- Holds 10 litres of spray liquid under a drone, and carries two battery packs (together 160 x 190 mm, 5.2 kg).
- Datum: the drone's centre line, z = 0 at 290 mm above ground; millimetres.
- Rests on four tabs at x ±148, y ±45, z -3, with an M4 screw up through each.
- Filler neck: 69.8 pilot, 92 flange, at (0, 208), z 60. Outlet neck: 29.8 pilot, 54 flange, at (0, 20), z -114.
- M4 points below for the pump: x ±34, y -143 and -56. On top for straps: x ±124, y -58 and -6; x ±19 and ±71, y 150. Four spare ones on top.
- Legs: 20 mm tubes at y ±75, x ±197 at z = 0, leaning inward 20 degrees going up.
- 155 N full, with 3 g jolts.
- 200 a year. The shop's hollow moulds hold no loose metal.

At 200 a year, a large hollow part suits rotational moulding: one shell mould and no core. HDPE stands spray chemicals and takes welded necks. The wall is 3 mm.

The upper sides lean 20 degrees, as the legs do. Lower down, a waist only 140 mm wide leaves two level ledges that sit on the tabs, so the weight presses on them and doesn't pull on screws. The waist also trims the room to an estimated 10.6 litres, so overfilling adds little. That is to be checked by filling.

The packs lie in a deck 192 mm wide, sunk 26 mm below the top so that its edges keep them from sliding off sideways.

As the mould can't hold inserts, each M4 point is a blind pocket, 5.6 mm across and 11.5 mm deep, for a self-tapping insert. The wall grows round it and stays closed. All 20 pockets point straight up or down, the way the mould opens. The holes for the necks, 70 and 30 mm, are cut afterwards, where accuracy matters.

CAD program (FreeCAD, mm):

```python
"""Tank."""

import math
import FreeCAD as App
import Part
from FreeCAD import Vector

SKID_X = 296
SLEEVE_D = 34
SKID_Z = SLEEVE_D / 2
SPLAY = 20
RAIL_S = 282
RAIL_OFF = 20
TAB_Y = 45
TAB_R = 11.5
TAB_HOLE = 33
TANK_Z, TANK_WALL, TANK_R = 290, 3, 10
TANK_TOP, WING, DECK, TANK_FLOOR = 60, 46, 34, -114
TANK_FACETS = (  # a point of the core, which the skin rounds by TANK_R; the facet's bearing and tilt
    ((0, -190, 0), -90, 2), ((0, -190, 0), -90, -2), ((160, 0, 0), 0, 20), ((160, 0, 0), 0, -3),
    ((131, -190, 0), -35, 8), ((131, -190, 0), -35, -7), ((56, 0, TANK_FLOOR + TANK_R), 0, -52), ((0, -150, TANK_FLOOR + TANK_R), -90, -38),
    ((0, 0, TANK_TOP - TANK_R), 0, 90), ((0, 0, TANK_FLOOR + TANK_R), 0, -90),
    ((160, 60, 0), 30, 10), ((160, 60, 0), 30, -10), ((0, 258, 0), 90, 3), ((0, 50, TANK_FLOOR + TANK_R), 90, -55),  # the far end
)
WING_Y, DECK_HALF, DECK_END, FLARE_Y, FLARE = -105, 96, 120, -135, 33
GROOVES = ((20, 10, -148), (63, 13, -162))  # middle, half width, near end
GROOVE_END, GROOVE_DEPTH = 38, 8
NOTCH_HALF, NOTCH_END, NOTCH_Z = 27, -170, 19
RECESS_X, RECESS_Y = 70, (-120, 94)  # the waist between the legs leaves room for 10 litres and half a litre of air
FILLER_Y = 208
FILLER_BORE = 64
OUTLET_Y = 20
OUTLET_BORE = 24
POCKET_D, POCKET_DEPTH = 5.6, 11.5  # blind, and 0.8 of the thread that cuts into it
BOSS_END, BOSS_FOOT = 3.5, 1.5  # radii of the wall as it grows over a pocket
DECK_INSERTS, DECK_INSERT_Y, NOTCH_INSERT_Y = (-62, 0, 62), 60, -181
CHIN_MARK, CHIN_MARK_D, CHIN_MARK_DEPTH = (22, 30), 9, 0.7  # two dimples, where inserts would lie across the mould's pull
ANCHOR_X = 124
ANCHOR_Y = -32
ANCHOR_PITCH = 52
PACK_X = 45
PACK_ANCHOR_Y = 150
BRACKET_SCREW_X = 34
BRACKET_SCREW_Y = (-143, -56)
SIDES = (1, -1)
X, Y, Z = Vector(1, 0, 0), Vector(0, 1, 0), Vector(0, 0, 1)


def sin(a):
    return math.sin(math.radians(a))


def cos(a):
    return math.cos(math.radians(a))


def tan(a):
    return math.tan(math.radians(a))


def polar(r, a):
    return r * cos(a), r * sin(a)


def pos(x, y, z=0):
    return App.Placement(Vector(x, y, z), App.Rotation())


def rot(axis, angle):
    return App.Placement(Vector(0, 0, 0), App.Rotation(axis, angle))


def placed(shape, place):
    return shape.transformed(place.toMatrix())


def creases(part):
    """The edges at which two faces meet at an angle."""
    found = []
    for edge in part.Edges:
        faces = part.ancestorsOfType(edge, Part.Face)
        if len(faces) != 2:
            continue
        middle = edge.valueAt(edge.getParameterByLength(edge.Length / 2))
        n1, n2 = [f.normalAt(*f.Surface.parameter(middle)) for f in faces]
        if math.degrees(n1.getAngle(n2)) > 5:
            found.append(edge)
    return found


LEG_FRAME = pos(SKID_X, 0, SKID_Z) * rot(Y, -SPLAY)
RAIL_AT = LEG_FRAME.multVec(Vector(-RAIL_OFF, 0, RAIL_S))
TANK_SEAT = RAIL_AT.z + TAB_R - TANK_Z
TAB_INSERTS = [pos(x * (RAIL_AT.x - TAB_HOLE), y * TAB_Y, TANK_SEAT) * rot(X, 180) for x in SIDES for y in SIDES]
PUMP_INSERTS = [pos(x * BRACKET_SCREW_X, y, TANK_FLOOR) * rot(X, 180) for x in SIDES for y in BRACKET_SCREW_Y]
ANCHORS = [*[pos(s * ANCHOR_X, ANCHOR_Y, TANK_TOP) for s in SIDES], *[pos(s * PACK_X, PACK_ANCHOR_Y, TANK_TOP) * rot(Z, 90) for s in SIDES]]
ANCHOR_INSERTS = [anchor * pos(0, s * ANCHOR_PITCH / 2) for anchor in ANCHORS for s in SIDES]
CHIN = pos(*TANK_FACETS[7][0]) * rot(X, 90 - TANK_FACETS[7][2]) * pos(0, 0, TANK_R)  # the near end's lower facet
SPARE_INSERTS = [*[pos(x, DECK_INSERT_Y, DECK) for x in DECK_INSERTS], pos(0, NOTCH_INSERT_Y, NOTCH_Z)]
CHIN_MARKS = [CHIN * pos(s * CHIN_MARK[0], CHIN_MARK[1]) for s in SIDES]
INSERTS = TAB_INSERTS + PUMP_INSERTS + ANCHOR_INSERTS + SPARE_INSERTS
FILLER = pos(0, FILLER_Y, TANK_TOP)
OUTLET = pos(0, OUTLET_Y, TANK_FLOOR) * rot(X, 180)


def tank_hull(inset):
    """The faceted body: a core inside its facets, grown so that all its edges are round."""
    core = Part.makeBox(600, 700, 400, Vector(-300, -350, -200))
    beyond = Part.makeBox(2000, 2000, 1000, Vector(-1000, -1000, 0))
    for (x, y, z), bearing, tilt in TANK_FACETS:
        normal = Vector(*polar(cos(tilt), bearing), sin(tilt))
        for side in SIDES if abs(normal.x) > 1e-6 else (1,):
            turn = App.Rotation(Z, Vector(side * normal.x, normal.y, normal.z))
            core = core.cut(placed(beyond, App.Placement(Vector(side * x, y, z), turn)))
    return Part.makeSolid(core.Solids[0].makeOffsetShape(TANK_R - inset, 1e-4, join=0))


def box_plan(x0, x1, y0, y1):
    return [(x0, y0), (x1, y0), (x1, y1), (x0, y1)]


def scoop(corners, corner_r, depth, lean, radius, grow):
    """A hollow with a flat floor at z = 0 and leaning sides."""
    points = [Vector(x, y, 0) for x, y in corners]
    low = grow * tan(45 - lean / 2)
    high = low + (depth + grow) * tan(lean)
    faces, arcs = [], []
    # the corners are cones; each has an arc at the floor and one at the rim
    for i, p in enumerate(points):
        before = (p - points[i - 1]).normalize()
        after = (points[(i + 1) % len(points)] - p).normalize()
        side = 1 if before.cross(after).z > 0 else -1
        n1, n2 = before.cross(Z), after.cross(Z)
        centre = p - (n1 + n2) * (side * corner_r / (1 + n1.dot(n2)))
        middle = (n1 + n2).normalize()
        floor, rim = [
            [centre + n * (side * corner_r + out) + Vector(0, 0, z) for n in (n1, middle, n2)]
            for out, z in ((low, -grow), (high, depth))
        ]
        arcs.append((floor, rim))
        line = Part.LineSegment(floor[0], rim[0]).toShape()
        faces.append(line.revolve(centre, Vector(0, 0, side), math.degrees(n1.getAngle(n2))))
    # flat sides
    for i, (floor, rim) in enumerate(arcs):
        last_floor, last_rim = arcs[i - 1]
        faces.append(Part.Face(Part.makePolygon([last_floor[2], floor[0], rim[0], last_rim[2], last_floor[2]])))
    # floor and rim
    for level in (0, 1):
        edges = []
        for i, arc in enumerate(arcs):
            start, middle, end = arcs[i - 1][level]
            edges.append(Part.Arc(start, middle, end).toShape())
            edges.append(Part.LineSegment(end, arc[level][0]).toShape())
        faces.append(Part.Face(Part.Wire(edges)))
    hollow = Part.Solid(Part.Shell(faces))
    return hollow.makeFillet(radius + grow, [e for e in hollow.Edges if e.CenterOfMass.z < -grow + 0.01])


def tank_form(inset):
    """The tank's skin, or with the wall as inset the room inside it."""
    far = 260
    deck = [(DECK_HALF + (FLARE_Y + far) * tan(FLARE), -far), (DECK_HALF, FLARE_Y), (DECK_HALF, DECK_END)]
    grooves = [box_plan(s * x - half, s * x + half, start, GROOVE_END) for x, half, start in GROOVES for s in SIDES]
    stages = [
        ([placed(scoop(box_plan(-far, far, -far, WING_Y), 20, 30, 40, 6, inset), pos(0, 0, WING))], 6),
        ([placed(scoop(deck + [(-x, y) for x, y in deck[::-1]], 30, 32, 30, 5, inset), pos(0, 0, DECK))], 5),
        ([placed(scoop(box_plan(-NOTCH_HALF, NOTCH_HALF, -far, NOTCH_END), 8, 25, 20, 4, inset), pos(0, 0, NOTCH_Z))], 4),
        ([placed(scoop(plan, 7, GROOVE_DEPTH + 1, 20, 3, inset), pos(0, 0, DECK - GROOVE_DEPTH)) for plan in grooves], 4),
        ([placed(scoop(box_plan(*sorted((s * RECESS_X, s * far)), *RECESS_Y), 14, 120, 3, 5, inset), pos(0, 0, TANK_SEAT) * rot(Y, 180)) for s in SIDES], 4.5),
    ]
    form = tank_hull(inset)
    for hollows, edge in stages:
        form = form.cut(hollows)
        if edge > inset:
            form = form.makeFillet(edge - inset, creases(form))
    if not inset:
        mark = Part.makeCone(CHIN_MARK_D / 4, 3 * CHIN_MARK_D / 4, 2 * CHIN_MARK_DEPTH, Vector(0, 0, -CHIN_MARK_DEPTH))
        form = form.cut([placed(mark, place) for place in CHIN_MARKS])
    return form


def insert_pocket():
    return Part.makeCylinder(POCKET_D / 2, POCKET_DEPTH, Vector(0, 0, -POCKET_DEPTH))


def insert_boss():
    r, end = POCKET_D / 2 + TANK_WALL, -POCKET_DEPTH - TANK_WALL
    foot = r + BOSS_FOOT + 0.1
    end_arc = Part.Arc(
        Vector(r - BOSS_END, 0, end),
        Vector(r - BOSS_END + BOSS_END * cos(45), 0, end + BOSS_END - BOSS_END * sin(45)),
        Vector(r, 0, end + BOSS_END),
    )
    foot_arc = Part.Arc(
        Vector(r, 0, -TANK_WALL - BOSS_FOOT),
        Vector(r + BOSS_FOOT - BOSS_FOOT * cos(45), 0, -TANK_WALL - BOSS_FOOT + BOSS_FOOT * sin(45)),
        Vector(r + BOSS_FOOT, 0, -TANK_WALL),
    )
    top, bottom = Vector(0, 0, -TANK_WALL / 2), Vector(0, 0, end)
    foot_low, foot_high = Vector(foot, 0, -TANK_WALL), Vector(foot, 0, -TANK_WALL / 2)
    section = Part.Wire([
        Part.LineSegment(top, bottom).toShape(),
        Part.LineSegment(bottom, Vector(r - BOSS_END, 0, end)).toShape(),
        end_arc.toShape(),
        Part.LineSegment(Vector(r, 0, end + BOSS_END), Vector(r, 0, -TANK_WALL - BOSS_FOOT)).toShape(),
        foot_arc.toShape(),
        Part.LineSegment(Vector(r + BOSS_FOOT, 0, -TANK_WALL), foot_low).toShape(),
        Part.LineSegment(foot_low, foot_high).toShape(),
        Part.LineSegment(foot_high, top).toShape(),
    ])
    return Part.Face(section).revolve(Vector(0, 0, 0), Z, 360)


NECKS = ((FILLER, FILLER_BORE + 2 * TANK_WALL), (OUTLET, OUTLET_BORE + 2 * TANK_WALL))  # and their holes in the tank


def make_tank():
    boss, pocket = insert_boss(), insert_pocket()
    tank = tank_form(0)
    for place, d in NECKS:
        hole = Part.makeCylinder(d / 2, 2 * TANK_WALL + 2, Vector(0, 0, -TANK_WALL - 1))
        tank = tank.cut(placed(hole, place))
    tank = tank.cut(tank_form(TANK_WALL))
    tank = tank.fuse([placed(boss, place) for place in INSERTS]).removeSplitter()
    return tank.cut([placed(pocket, place) for place in INSERTS])


result = make_tank()
Part.show(result)
```
